A gripper's jaw turns on a steel journal that passes through a hub. Something must keep the journal from sliding back out, and that is this part.

Take the journal's end face as datum. The journal is 11.9 mm in diameter, with an 8 mm recess 1.8 mm deep and an M4 thread in its centre. The hub's plastic bearing flange, 22.5 mm in diameter, lies 0.6 mm behind the datum. A wave washer, 12.2 mm inside and 17 mm outside, fills that gap and pushes outward with 5 N. The grip presses the jaw against the hub's other side, so it doesn't load this part.

The next gripper on the carousel is close, so nothing may stand more than 5 mm beyond the datum. The part turns with the journal, under hot water and disinfectant. Two to a gripper, 600 a year.

The part sees little more than the washer's 5 N, so what shapes it is the small room outside. I turn it from 316 as a disc 23 mm in diameter and 1.8 mm thick. That covers the wave washer and the bearing's flange.

An M4 countersunk screw holds it and ends just below its face, so only the 1.8 mm stands out. The countersink is 2.35 mm deep, more than the disc's thickness. A pilot behind the disc, 7.9 mm in diameter and 1.5 mm long, supplies the missing metal and centres the cap in the journal's recess. It stops 0.3 mm short of the recess's floor, so the disc seats on the journal's end and the washer keeps its 0.6 mm gap.

The outer edge and the pilot have 0.3 mm chamfers, and the piece is passivated.

CAD program (FreeCAD, mm):

```python
"""Hub cap."""

import FreeCAD as App
import Part
from FreeCAD import Vector

CLEAR_M4 = 4.5
CAP_D, CAP_T = 23, 1.8
CAP_PILOT_D = 8
CAP_PILOT_L = 1.5
CAP_SINK_D = 9.2


def section(profile):
    """Half the section of a turned piece, from corners (diameter, z)."""
    points = [Vector(d / 2, 0, z) for d, z in profile]
    return Part.Face(Part.makePolygon(points + points[:1]))


CAP_PROFILE = [
    (CLEAR_M4, -CAP_PILOT_L),
    (CAP_PILOT_D - 0.1 - 0.6, -CAP_PILOT_L),
    (CAP_PILOT_D - 0.1, 0.3 - CAP_PILOT_L),
    (CAP_PILOT_D - 0.1, 0),
    (CAP_D, 0),
    (CAP_D, CAP_T - 0.3),
    (CAP_D - 0.6, CAP_T),
    (CLEAR_M4, CAP_T),
]

cap = section(CAP_PROFILE).revolve(Vector(0, 0, 0), Vector(0, 0, 1), 360)

# 90 degree countersink, as deep as its radius
sink_r = CAP_SINK_D / 2
cap = cap.cut(Part.makeCone(0, sink_r, sink_r, Vector(0, 0, CAP_T - sink_r)))

result = cap
Part.show(result)
```
